Design the frame between the nose and the battery bay of a 5 kg unmanned aircraft; 40 a year. Positions are (across, height) in mm from the wing datum on the centre line.

- It fits a pod whose inside is about 134 wide, from −117.5 to 24.5 high, with corners of 34 above and 31 below. A 5 mm flange is glued to its rear rim.
- Four 5 mm tubes end in it at (±50, −100) and (±55, −30).
- The nose gear block is held by M3 screws at (±30, −72) and (±30, −98). Its leg stands 50 mm behind. At full travel the leg's spring pushes up with 125 N, and its rubber stop, a sleeve 6 × 10 mm and 10 high of 70 Shore A, is pressed by 4 mm. A plywood keel ties the block to the next frame, 245 mm behind this one.
- The battery, 0.84 kg, 76 wide and from −46 to 20 high, must stop against it.
- The battery tray's 30 × 3 tongue rests in it, underside at −49.
- A camera lead passes at (−14, −59) in a grommet for a 10 mm hole.

Everything this frame does lies in one plane, so it is a flat piece of 4 mm birch plywood, cut by laser with all its holes in one pass. Their positions then agree without a jig.

The outline follows the pod's inside at the frame's front face, with 0.15 mm of room. The pod widens aft, so at the rear face the flanks stand about 0.6 mm off, and the glue must fill that. The tube holes are 5.3 mm, which leaves 0.15 mm a side for glue.

The large window is 68 × 54 mm, 8 mm narrower than the battery. The pack therefore bears on 4 mm at each side and 6 mm above and below, and can't slide into the nose. A second opening, 40 × 24 mm, saves weight between the gear screws.

At full travel the leg's rubber stop is pressed to 0.6 of its height and adds about 5.5 MPa × 50 mm² × (1/0.6² − 0.6)/3 = 200 N to the spring's 125 N. These 325 N at 50 mm make 16 N·m. Over screw rows 26 mm apart that is 625 N, or 313 N a screw, if nothing else helped. M3 screws bear that, but it would bend the 4 mm plywood at each hard landing. So the keel takes this moment, and that of the wheel's drag, to the next frame, and must be glued in before the aircraft rolls.

The tongue's slot is 30.5 × 3.3 mm and keeps nearly 6 mm of wood under the window. The grommet's hole gets 0.2 mm of play.

The part in build123d (millimetres):

```python
"""Nose bulkhead. It lies flat: x points to the aircraft's left and y up, both from the wing datum; z points forward from the rear face."""

from bisect import bisect
from math import cos, hypot, radians, sin, sqrt
from build123d import *

BOND = 0.15  # glue line, a side
GAP = 0.5  # play across the tray's tongue, in all
GROMMET_PLAY = 0.2  # on the diameter of the grommet's hole
POD_FRONT = ((-548, 6, -82, -74, 3.5, 3.5), (-545, 18, -90, -66, 11, 10), (-537, 30, -98, -56, 19, 17), (-518, 41, -106, -38, 27, 24), (-476, 54, -114, -9, 32, 30),
             (-436, 63, -117, 10, 34, 32), (-380, 70, -119, 34, 36, 32), (-300, 76, -120, 60, 38, 32), (-230, 79, -120, 77, 38, 32), (-155, 80, -120, 88, 38, 32))
POD_AFT = ((208, 74, -120, 92, 38, 32), (260, 70, -117, 68, 36, 32), (310, 60, -109, 37, 34, 32), (360, 49, -98, 3, 32, 32), (413, 31, -81, -19, 30, 30))
POD_WALL = 0.8
NOSE_Y = -400
HATCH_Y = POD_FRONT[-1][0]
RIDGE_Y = POD_AFT[0][0]
BULKHEAD = 4
TRAY = 3
LONGERON = (5, 4)
LONGERONS = [(side * x, z) for x, z in ((50, -100), (55, -30)) for side in (1, -1)]
BLOCK_SCREWS = [(side * 30, z) for z in (-72, -98) for side in (1, -1)]
BATTERY_TRAY_Z = -49
BATTERY_TONGUE = (30, 8)
CLEAR = {2.2: 2.5, 2.9: 3.2, 3: 3.4, 4: 4.5}


def across(y):
    """Sketch plane at the station y: its x is x, its y is z, and it faces forward."""
    return Plane.XZ.offset(-y)


def through(xs, values, x):
    """The value at x of a smooth curve through the given ones that never overshoots them."""
    rates = [(b - a) / (q - p) for a, b, p, q in zip(values, values[1:], xs, xs[1:])]
    slopes = [rates[0], *(2 * p * q / (p + q) if p * q > 0 else 0 for p, q in zip(rates, rates[1:])), rates[-1]]
    k = min(max(bisect(xs, x) - 1, 0), len(rates) - 1)
    h = xs[k + 1] - xs[k]
    t = (x - xs[k]) / h
    return (1 - t) ** 2 * ((1 + 2 * t) * values[k] + t * h * slopes[k]) + t * t * ((3 - 2 * t) * values[k + 1] + (t - 1) * h * slopes[k + 1])


def rounded_section(y, half, bottom, top, upper, lower, x=0.0, true_arcs=False):
    """A rectangle across y with rounded corners."""
    arcs = []
    for turn, side, z, r in ((0, 1, top - upper, upper), (90, -1, top - upper, upper), (180, -1, bottom + lower, lower), (270, 1, bottom + lower, lower)):
        arcs.append([Vector(x + side * (half - r) + r * cos(radians(turn + a)), y, z + r * sin(radians(turn + a))) for a in (0, 45, 90)])

    def corner(a, middle, b):
        tip = (a + b) / 2 + (middle - (a + b) / 2) * (1 + sqrt(2))
        return Edge.make_three_point_arc(a, middle, b) if true_arcs else Edge.make_bezier(a, a + (tip - a) * 0.552, b + (tip - b) * 0.552, b)
    return Wire([e for arc, after in zip(arcs, arcs[1:] + arcs[:1]) for e in (corner(*arc), Edge.make_line(arc[2], after[0]))])


def pod_row(y, wall=0.0):
    """Half width, belly, top and corner radii of the pod at y; with a wall, of the room inside."""
    def outer(at):
        if y < HATCH_Y:
            run = [sqrt(row[0] - POD_FRONT[0][0] + 0.3) for row in POD_FRONT]
            return [through(run, column, sqrt(at - POD_FRONT[0][0] + 0.3)) for column in list(zip(*POD_FRONT))[1:]]
        rows = (POD_FRONT[-1], POD_AFT[0]) if y <= RIDGE_Y else POD_AFT
        return [through([row[0] for row in rows], column, at) for column in list(zip(*rows))[1:]]

    half, bottom, top, upper, lower = outer(y)
    side, under, over = (wall * hypot(1, (b - a) / 0.2) for a, b in list(zip(outer(y - 0.1), outer(y + 0.1)))[:3])
    return half - side, bottom + under, top - over, upper - (side + over) / 2, lower - (side + under) / 2


def bulkhead_outline(y, thick, inset=BOND):
    """Fits inside the skins on both sides of the seam at y, and lines them up."""
    rows = [pod_row(y + way * thick / 2, POD_WALL + inset) for way in (-1, 0, 1)]
    half, bottom, top, upper, lower = (round(pick(column), 1) for pick, column in zip((min, max, min, max, max), zip(*rows)))
    return across(0).to_local_coords(Face(rounded_section(0, half, bottom, top, upper, lower, true_arcs=True)))


CAMERA_LEAD, CAMERA_GROMMET = (-14, -59), (10, 7, BULKHEAD, 12.5, 1.5)  # its hole in the nose bulkhead, and the grommet there

with BuildPart() as bulkhead:
    with BuildSketch():
        add(bulkhead_outline(NOSE_Y, BULKHEAD))
        with Locations((0, -13)):  # narrower than the pack, which stops against it
            RectangleRounded(68, 54, 14, mode=Mode.SUBTRACT)
        with Locations((0, -85)):
            RectangleRounded(40, 24, 8, mode=Mode.SUBTRACT)
        with Locations((0, BATTERY_TRAY_Z + TRAY / 2)):
            Rectangle(BATTERY_TONGUE[0] + GAP, TRAY + 2 * BOND, mode=Mode.SUBTRACT)
        with Locations(CAMERA_LEAD):
            Circle((CAMERA_GROMMET[0] + GROMMET_PLAY) / 2, mode=Mode.SUBTRACT)
        with Locations(*LONGERONS):
            Circle(LONGERON[0] / 2 + BOND, mode=Mode.SUBTRACT)
        with Locations(*BLOCK_SCREWS):
            Circle(CLEAR[3] / 2, mode=Mode.SUBTRACT)
    extrude(amount=BULKHEAD)

result = bulkhead.part
```
